A 4 mm steel ball on a coil spring gives our objective turret its click. Design what houses the two in the turret's fixed seat.

The seat is 6.7 mm thick with a 5.97 mm hole through it. The turning disc's flat face passes 0.3 mm above the seat and has 90° V notches, 2.1 mm deep. In a notch the ball's crown stands 1.57 mm above the seat.

The spring is 3.6 mm outside, of 0.5 mm wire, 7.5 long when free, 3.3 N/mm and solid at 4.25. I want about 5 N in the notch, and it must never go solid on the flat. Climbing out, the ball is pushed sideways with up to 10 N and mustn't rattle or jam. Below the seat you have 2.5 mm, as the focus carriage's rim passes close by. Greased for life; 400 pieces yearly.

A blind cup pressed into the seat guides ball and spring in one bore. Brass C360 turns cleanly and lets a greased steel ball slide. At 6.00 mm in a 5.97 hole the cup grips over the seat's full 6.7 mm, and its tapered tail leads it in.

The bore is 4.06 mm. Pressing closes it by an estimated 0.02, which leaves the ball about 0.04 of play. The wall is 0.97 mm.

Depth sets the force. At 8 mm, the spring is 6.05 long with the ball in a notch, so it gives 4.8 N. On the flat it is 4.78 long, still clear of its solid 4.25.

In the notch the ball's centre is 0.43 mm below the rim (2 − 1.57), so the sideways push lands on the wall and not on its edge. With a 1 mm floor the cup is 9 mm long and stands 2.3 mm out below the seat.

CAD program (CadQuery, mm):

```python
"""Detent."""

import cadquery as cq

DETENT_D = 6
DETENT_BALL = 4
CUP_L = 9
CUP_BORE = DETENT_BALL + 0.06
CUP_DEEP = 8
CUP = [(DETENT_D - 1, -CUP_L), (DETENT_D, 1.5 - CUP_L), (DETENT_D, 0)]

cup = (
    cq.Workplane("XZ")
    .polyline([(0, -CUP_L), *[(d / 2, z) for d, z in CUP], (0, 0)])
    .close()
    .revolve(360, (0, 0, 0), (0, 1, 0))
    .faces(">Z")
    .workplane(origin=(0, 0, 0))
    .hole(CUP_BORE, CUP_DEEP)
)

result = cup
```
